A bought air cylinder drives a rack inside a cast housing. The two bolt patterns don't match, and this piece joins them. Datum: the housing's machined face, outward positive.

Housing: a 35 mm bore, 3 deep, on the rack's line; four M6 threads on a 46 mm circle, level and plumb; the face is the floor of a pocket 63 square with 7 mm corners, milled about 2 mm deep into the cast side.

Cylinder: 62 square, with a 30 mm boss 2 long round the rod, and four M6 screws from its far end on a 48 mm square, reaching 10.5 mm out of its front face. Retracted, the rod's end stands 6 mm out of that face.

The rack, 16x24 in section, is screwed to the rod. When retracted, its end must come out to 9 mm from the datum. The cylinder pushes the rack inward with up to 1,370 N, and rod and rack have to stay in line. It stands in coolant. We build 300 heads a year, one piece each.

Two different screw patterns need a plate thick enough to hold both, and the retracted rod sets how thick: 9 + 6 = 15 mm. Mild steel S235, 15 mm thick, is milled from plate and painted round its outer edge only: the spigot has 0.04 mm of play, less than a coat of paint takes up. Both faces get liquid gasket when the head is put together, or coolant would creep along them into the housing.

The four housing screws go in first. Their heads sink 6.5 mm into counterbores, so the cylinder lies flat over them. The cylinder's own screws then take threads in the corners, using 10.5 of the 15 mm. The push tries to lift the plate off the housing, but that is only 1,370 / 4 = 343 N a screw.

One 30 mm bore does two jobs. It centres the cylinder's boss, and it lets the rack in: a 16x24 section measures 28.8 across its corners. On the housing side a spigot of 35 mm, 2.5 long, enters the bore there. Spigot and bore share an axis, which keeps rod and rack in line. The outline follows the cylinder, 62 square, with 7 mm corners to suit the housing's pocket, which leaves 0.5 mm a side.

CAD program (FreeCAD, mm):

```python
"""Cylinder adapter."""

import FreeCAD as App
import Part
from FreeCAD import Vector
from math import cos, radians, sin, sqrt

PLAY = 0.04
CLEAR = {6: 6.6}
SINK_D = 10.5
SINK = 6.5
INDEX = dict(boss=30, bolts=48)
ADAPTER_W = 62
ADAPTER_T = 15
ADAPTER_R = 7
ADAPTER_CIRCLE = 46
PILOT_D, PILOT_L = 35, 2.5  # the housing's bore; the spigot, smaller by PLAY, puts the rod in line with the rack


def polar(r, angle):
    return r * cos(radians(angle)), r * sin(radians(angle))


ADAPTER_SCREWS = [polar(ADAPTER_CIRCLE / 2, a) for a in range(0, 360, 90)]
INDEX_BOLTS = [polar(INDEX["bolts"] / sqrt(2), a) for a in range(45, 360, 90)]


def ring(bore, outside, width, z):
    outer = Part.makeCylinder(outside / 2, width, Vector(0, 0, z))
    return outer.cut(Part.makeCylinder(bore / 2, width, Vector(0, 0, z)))


plate = Part.makeBox(ADAPTER_W, ADAPTER_W, ADAPTER_T, Vector(-ADAPTER_W / 2, -ADAPTER_W / 2, 0))
corners = [e for e in plate.Edges if abs(e.Length - ADAPTER_T) < 1e-6]
plate = plate.makeFillet(ADAPTER_R, corners)
plate = plate.cut(Part.makeCylinder(INDEX["boss"] / 2, ADAPTER_T))

holes = [Part.makeCylinder(6 / 2, ADAPTER_T, Vector(x, y, 0)) for x, y in INDEX_BOLTS]
for x, y in ADAPTER_SCREWS:
    holes.append(Part.makeCylinder(CLEAR[6] / 2, ADAPTER_T, Vector(x, y, 0)))
    holes.append(Part.makeCylinder(SINK_D / 2, SINK, Vector(x, y, ADAPTER_T - SINK)))
for hole in holes:
    plate = plate.cut(hole)

adapter = plate.fuse(ring(INDEX["boss"], PILOT_D - PLAY, PILOT_L, -PILOT_L))

result = adapter
Part.show(result)
```
